A PVDF spray manifold is clamped on a rinsing bowl over a soft gasket. The screws have steel sleeves round them, which pass through oversize holes so that the warm plastic can grow. Something has to carry the clamping force from the screws to the plastic.

Datum: the middle of the manifold's top; x across, y along, mm.
- Manifold: 34 × 156, 26 thick.
- Six M4 cap screws with 8 mm lock washers at x = ±12, y = -71, 0 and 71.
- Sleeves, 6.35 outside and 4.57 inside, end level with the manifold's top.
- Manifold holes: 6.8 across at y = 0; slots 6.8 × 8.4, long in y, at the ends.
- Gasket force: an estimated 1 kN in all.
- Up to 100 °C, with water splashes.
- 150 a year.

Without a plate, an 8 mm washer would bear on a rim of 0.6 mm round a 6.8 mm hole, and at the slots on little more than their long edges. A flat plate over the whole manifold bridges all six. It lies on the sleeves and the plastic together, so the screws' preload goes down the steel and the PVDF takes only the gasket's force. Over the bar's top that is about 0.2 MPa.

I make it 34 × 156 mm, like the manifold, from 2.28 mm stainless 304, laser-cut and tumbled. It doesn't have to keep the manifold straight: the 26 mm PVDF bar is about 15 times stiffer in bending than this sheet.

The holes are 4.5 mm, with 5 mm from their centres to the long edges, so the washers lie fully on the plate. The corners are rounded to 3 mm.

CAD program (FreeCAD, mm):

```python
"""Clamp plate."""

import FreeCAD as App
import Part
from FreeCAD import Vector

GA13 = 2.28
CLEAR = {3: 3.4, 4: 4.5, 5: 5.5, 6: 6.6, 8: 9}
PAD_W = 34
PAD_L = 156
MANIFOLD_SCREWS = (24, 71, 2, 3)


def grid_of(dx, dy, nx=2, ny=2):
    return [((i - (nx - 1) / 2) * dx, (j - (ny - 1) / 2) * dy) for i in range(nx) for j in range(ny)]


def make_clamp_plate():
    """Spreads the gasket's load over the water manifold."""
    plate = Part.makeBox(PAD_W, PAD_L, GA13, Vector(-PAD_W / 2, -PAD_L / 2, 0))
    corners = [e for e in plate.Edges if abs(e.CenterOfMass.z - GA13 / 2) < 1e-6]
    plate = plate.makeFillet(3, corners)
    holes = [Part.makeCylinder(CLEAR[4] / 2, GA13 + 2, Vector(x, y, -1)) for x, y in grid_of(*MANIFOLD_SCREWS)]
    return plate.cut(holes)


result = make_clamp_plate()
Part.show(result)
```
